At a palletizing robot's elbow, a three-point link passes the levelling motion from one rod to the next. It turns freely on a shaft with two taper roller bearings, 40 × 68 × 19 mm. Measured to the right of the arm's middle plane, their outer rings lie at 148–167 and 173–192 mm, with a 5 mm seal from 142 mm and an 8 mm cap ending at 212 mm, both 68 mm across. The rods hang on two 40 mm pins, which need 33 mm of seat from a face at 172 mm. From the shaft's axis, one pin is 249 mm back and 138 mm up, the other 230 mm forward and 193 mm up. The rods pull at 195 mm, with up to 22 kN at the rear pin and 20 kN at the front. The arm's cheek ends at 140 mm, but it lies away from the pins: however the arm swings, the room between 80 and 172 mm stays free for 100 mm round each pin's axis. Build 300 a year.

Three bosses at different depths, joined by a thin triangle, suit a flat sand casting in ductile iron. The triangle is 24 mm thick and lies just inside the pin faces, clear of the rods. Pockets from both sides leave a 10 mm web, so most of the iron is at the edges, where it resists bending in the plane.

The hub is 100 mm across, which leaves about 15 mm of wall round the bearings. It is bored from both sides down to a 6 mm rib of 60 mm bore, and the two outer rings bear against that rib. The same 68 mm bores take the seal and the cap.

The pin bosses are 80 mm across and extend inward past the plate, because the rods pull outside it and the pins need a long seat. Their bores are 44 mm deep. Two 8.5 mm holes in the webs hold the casting while it is bored.

The model, in FreeCAD:

```python
"""Link."""

import math

import FreeCAD as App
import Part
from FreeCAD import Vector

LEFT = Vector(0, 1, 0)
RIGHT = Vector(0, -1, 0)


def polar(radius, angle):
    return radius * math.cos(math.radians(angle)), radius * math.sin(math.radians(angle))


REAR_PIN, FRONT_PIN = polar(285, 151), polar(300, 40)  # short sides of the two levelling parallelograms
DRAFT = 1.5
STOCK = 2.5
LEAD_IN = 0.8
LEAD_ANGLE = 30
SEAT_FIT = 0.035
LEAD_SLOPE = math.tan(math.radians(LEAD_ANGLE))
SMALL_TAPER = (40, 68, 19)
LINK_IN, LINK_OUT, PIN_FACE = 142, 212, 172
PIN_BORE = [(40, 44)]
# at, out, face diameter, bores (diameter, depth)
LINK_SEATS = [
    (Vector(0, -LINK_OUT, 0), RIGHT, 104, [(SMALL_TAPER[1] - SEAT_FIT, 39), (60, 48)]),
    (Vector(0, -LINK_IN, 0), LEFT, 104, [(SMALL_TAPER[1] - SEAT_FIT, 25)]),
    *[(Vector(x, -PIN_FACE, z), RIGHT, 84, PIN_BORE) for x, z in (REAR_PIN, FRONT_PIN)]]


def belt(circles, y):
    """The outline at y that runs anticlockwise round circles (x, z, r); a negative radius is a hollow."""
    outs = []
    for (x0, z0, r0), (x1, z1, r1) in zip(circles, circles[1:] + circles[:1]):
        way = math.atan2(z1 - z0, x1 - x0) - math.acos((r0 - r1) / math.hypot(x1 - x0, z1 - z0))
        outs.append(Vector(math.cos(way), 0, math.sin(way)))
    edges = []
    for i, (x0, z0, r0) in enumerate(circles):
        j = (i + 1) % len(circles)
        x1, z1, r1 = circles[j]
        centre = Vector(x1, y, z1)
        start = Vector(x0, y, z0) + outs[i] * r0
        end = centre + outs[i] * r1
        onward = centre + outs[j] * r1
        middle = centre + (outs[i] + outs[j]).normalize() * r1
        edges += [Part.LineSegment(start, end).toShape(), Part.Arc(end, middle, onward).toShape()]
    return Part.Wire(edges)


def slab(circles, start, end, edge, draft=DRAFT):
    """A drafted pad round circles in X and Z, from y = start to y = end, its far edge rounded."""
    inset = abs(end - start) * math.tan(math.radians(draft))
    if len(circles) == 1:
        x, z, r = circles[0]
        solid = Part.makeCone(r, r - inset, abs(end - start), Vector(x, start, z), Vector(0, end - start, 0))
    else:
        far = [(x, z, r - inset) for x, z, r in circles]
        solid = Part.makeLoft([belt(circles, start), belt(far, end)], True, True)
    rim = [e for e in solid.Edges if all(abs(v.Y - end) < 1e-3 for v in e.Vertexes)]
    return solid.makeFillet(edge, rim)


def barrel(circles, y0, y1, edge, parting=0):
    """A pad that is drafted both ways from its parting."""
    return slab(circles, parting, y0, edge).fuse(slab(circles, parting, y1, edge))


def turned(profile):
    """A solid of revolution about Z, from points (diameter, z)."""
    points = [Vector(d / 2, 0, z) for d, z in profile]
    face = Part.Face(Part.makePolygon(points + points[:1]))
    return face.revolve(Vector(0, 0, 0), Vector(0, 0, 1), 360)


def milled(seats):
    """What facing and boring take away; each step has a lead-in."""
    tools = []
    for at, out, face, bores in seats:
        profile = [(0, STOCK + 1), (face, STOCK + 1), (face, 0)]
        z = 0
        for d, depth in bores:
            profile += [(d + 2 * LEAD_IN, z), (d, z - LEAD_IN / LEAD_SLOPE)]
            z = -depth
            profile.append((d, z))
        tool = turned([*profile, (0, z)])
        tool.Placement = App.Placement(at, App.Rotation(Vector(0, 0, 1), out))
        tools.append(tool)
    return tools


LINK_PARTING = -156
LINK_HOLES = [(x, -170, z) for x, z in ((-90, 105), (95, 135))]  # they hold the casting while it is bored
HOLE_D, HOLE_DEPTH = 8.5, 30


def link_skin():
    link = barrel([(0, 0, 44), (*FRONT_PIN, 30), (*REAR_PIN, 30)], -169, -145, 6, LINK_PARTING).removeSplitter()
    pockets = [[(-24, 52, 12), (-24, 150, 12), (-176, 128, 12)], [(24, 62, 12), (158, 176, 12), (24, 157, 12)]]
    for pocket in pockets:
        for a, b in ((-170, -161), (-144, -151)):
            link = link.cut(slab(pocket, a, b, 3, 10))
    link = link.fuse(barrel([(0, 0, 50)], -LINK_OUT - STOCK, STOCK - LINK_IN, 4, LINK_PARTING)).removeSplitter()
    for x, z in (REAR_PIN, FRONT_PIN):
        link = link.fuse(barrel([(x, z, 40)], -PIN_FACE - STOCK, -120, 5, LINK_PARTING))
    return link.removeSplitter()


piece = link_skin()
for tool in milled(LINK_SEATS):
    piece = piece.cut(tool)
for x, y, z in LINK_HOLES:
    piece = piece.cut(Part.makeCylinder(HOLE_D / 2, HOLE_DEPTH + 1, Vector(x, y - 1, z), LEFT))

result = piece.removeSplitter()
Part.show(result)
```
